This lid closes the hub of a spinning, flying toy and holds its upper bearing. Heights are from the toy's lowest face; angles run anticlockwise from the motor, about the spin axis.

- Hub: bore radius 12.7, outer radius 13.5, top at 35.25 mm.
- Posts: at radius 11.5, at 0 and ±113 degrees, tops at 34.2. Each takes a 1.2 mm screw, head 2.0 × 0.5.
- Bearing: 4 across, from 31.7 to 33.7. A still boss, 3.7 across, enters above it.
- Finger cap overhead: can come down to 35.95.
- Circuit board: 33.3 to 34.1, outer radius 12.4, open inside radius 3.3 and within 3.9 of the motor's centre; don't clamp it.
- Motor: 7 across, centre at radius 6.6, top at 33.5. Keep it down and let cooling air reach it.
- Wall notches to close above the board's underside: 4.4 wide at 60 degrees, over a switch; 7.9 wide at -58.5, over a USB socket. The socket is soldered under the board; its shell tops out at 33.3 and reaches out to radius 13.1.

The finger pinch bypasses the lid; knocks from 1 m falls don't. Yearly need: 300,000.

The bearing must stay central, so the lid locates in the hub's bore and not by its screws. Six small ribs on its edge bite 0.06 mm into the bore and take up the 0.05 mm clearance. Three pads stand on the posts, which leaves 0.1 mm above the board.

I choose moulded ABS, which holds the bearing's press fit more firmly than a softer plastic. The 3.96 mm seat is open at the top and has a shoulder below, so the bearing presses in from above. The plate is 0.95 mm thick and tops out at 35.65, 0.3 under the cap's lowest position. The screw heads are sunk flush.

Two slots of 6.4 × 2.0 mm admit air over the motor, and a small finger under the bar between them stops 0.1 mm above the can. Two tongues, each 0.2 mm narrower than its notch, close the wall. The one over the switch reaches down to the board's underside. The wider one ends at 33.4, 0.1 mm above the USB socket's shell: at the board's underside it would lie right on the shell, with no gap, and a tongue moulded slightly deep would clamp the board.

CAD program (build123d, mm):

```python
"""Hub lid."""

import functools
import math
from build123d import *

LID_HEAD_H = 0.5
LID_CLEAR_D = 1.35
LID_COUNTERBORE_D = 2.2
HUB_TOP_Z, FLOOR_Z, FLOOR_T = 35.25, 16.5, 1.0
HUB_TOP_R = 13.5
BORE_TOP_R = 12.7
SWITCH_AT = 60
USB_AT = -58.5
SWITCH_NOTCH_W = 4.4
USB_NOTCH_W = 7.9
POST_ANGLES = (0, 113, -113)
POST_R = 11.5
POST_Z = 34.2
CRUSH_RIB_R = 0.3
ROOT_ROUND = 0.35
FIT = 0.1
LID_TOP_Z, LID_T, LID_R = 35.65, 0.95, 12.65  # it lies in the hub's mouth
LID_Z, LID_SEAT_Z = LID_TOP_Z - LID_T, LID_TOP_Z - LID_HEAD_H
LID_RIBS, LID_CRUSH, LID_PAD_D = 6, 0.06, 3.8  # ribs on its edge centre it without play
VENTS, VENT_PITCH, VENT_W, VENT_L = 2, 3.2, 2.0, 6.4  # in the lid, over the motor
CAP_BOSS_D = 3.7
BEARING_D = 4.0
BEARING_W = 2.0
SHOULDER_D = 3.3
SEAT_D = BEARING_D - 0.04
TOP_BEARING_Z = 31.7
MOTOR_D = 7
MOTOR_L = 16
MODULE = 0.3
PINION_TEETH = 10
GEAR_TEETH = 34
CENTRES = MODULE * (PINION_TEETH + GEAR_TEETH) / 2
MOTOR_Z = FLOOR_Z + FLOOR_T
BOARD_T = 0.8
BOARD_Z = POST_Z - FIT - BOARD_T  # the lid stands on the posts, and keeps the board down without clamping it
POSTS = [Rot(0, 0, angle) * Pos(POST_R, 0) for angle in POST_ANGLES]
UP = (Align.CENTER, Align.CENTER, Align.MIN)
DOWN = (Align.CENTER, Align.CENTER, Align.MAX)


def turned(*points, roots=()):
    """A section of (radius, height) corners, to revolve about z; roots numbers the corners that are rounded."""
    with BuildSketch(Plane.XZ) as section:
        with BuildLine():
            Polyline(*points, close=True)
        make_face()
        if roots:
            fillet([section.vertices().sort_by_distance(points[k])[0] for k in roots], ROOT_ROUND)
    return section.sketch


@functools.cache
def make_lid():
    boss_r, bore_r, foot, seat_top = BEARING_D / 2 + LID_T, CAP_BOSS_D / 2 + 0.3, TOP_BEARING_Z - LID_T, TOP_BEARING_Z + BEARING_W
    with BuildPart() as lid:
        # plate, rim, and the upper bearing's seat
        revolve(turned((bore_r + 0.35, LID_TOP_Z), (LID_R - 0.15, LID_TOP_Z), (LID_R, LID_TOP_Z - 0.15), (LID_R, POST_Z + 0.3), (LID_R - 0.15, POST_Z), (LID_R - LID_T - 0.15, POST_Z), (LID_R - LID_T - 0.2, LID_Z),
                       (boss_r + 0.25, LID_Z), (boss_r + 0.2, seat_top + 0.4), (boss_r, seat_top), (boss_r - 0.03, foot + 0.6), (boss_r - 0.6, foot), (SHOULDER_D / 2, foot),
                       (SHOULDER_D / 2, TOP_BEARING_Z), (SEAT_D / 2, TOP_BEARING_Z), (SEAT_D / 2, seat_top), (bore_r, seat_top + 0.4), (bore_r + 0.05, LID_TOP_Z - 0.3), roots=(7,)), Axis.Z)
        with Locations((0, 0, POST_Z + 0.4)):
            with PolarLocations(BORE_TOP_R + LID_CRUSH - CRUSH_RIB_R, LID_RIBS, 180 / LID_RIBS):
                Cylinder(CRUSH_RIB_R, HUB_TOP_Z - POST_Z - 0.4, align=UP)
                Cone(CRUSH_RIB_R / 3, CRUSH_RIB_R, 0.3, align=DOWN)
        # tongues close the notches over the switch and the socket; the second stays clear of the socket's shell
        for angle, width, end_z in ((SWITCH_AT, SWITCH_NOTCH_W, BOARD_Z), (USB_AT, USB_NOTCH_W, BOARD_Z + FIT)):
            tongue = turned((LID_R - 0.15, end_z), (HUB_TOP_R - 0.08, end_z), (HUB_TOP_R - 0.05, LID_Z + 0.1), (HUB_TOP_R - 0.07, LID_TOP_Z - 0.15), (HUB_TOP_R - 0.22, LID_TOP_Z),
                            (LID_R - 0.5, LID_TOP_Z), (LID_R - 0.5, POST_Z + 0.2), (LID_R - 0.15, POST_Z + 0.2))
            half = math.degrees(math.asin((width / 2 - FIT) / HUB_TOP_R))
            revolve(tongue.rotate(Axis.Z, angle - half), Axis.Z, 2 * half)
        # three pads stand on the posts; the screws and their heads lie in notches of the edge
        with BuildSketch(Plane.XY.offset(POST_Z)):
            with Locations(*POSTS):
                Circle(LID_PAD_D / 2)
            Circle(LID_R - 0.4, mode=Mode.INTERSECT)
        extrude(amount=LID_Z - POST_Z + 0.1)
        for z, width in ((LID_SEAT_Z, LID_COUNTERBORE_D), (POST_Z, LID_CLEAR_D)):
            with BuildSketch(Plane.XY.offset(z)):
                with Locations(*[place * Pos(1, 0) for place in POSTS]):
                    SlotCenterToCenter(2, width)
            extrude(amount=LID_TOP_Z - z, mode=Mode.SUBTRACT)
        # a finger keeps the motor down in its socket
        with Locations((CENTRES, -MOTOR_D / 2 + 0.3, MOTOR_Z + MOTOR_L + FIT)):
            Box(VENT_PITCH - VENT_W, 1.2, LID_Z + FIT - MOTOR_Z - MOTOR_L, align=UP)
        # cooling air comes in here under the cap, passes the motor and leaves by an opening low in the hub's wall
        with BuildSketch(Plane.XY.offset(LID_TOP_Z)):
            with Locations((CENTRES, 0)):
                with GridLocations(VENT_PITCH, 0, VENTS, 1):
                    SlotOverall(VENT_L, VENT_W, rotation=90)
        extrude(amount=-LID_T, mode=Mode.SUBTRACT)
    return lid.part


result = make_lid()
```
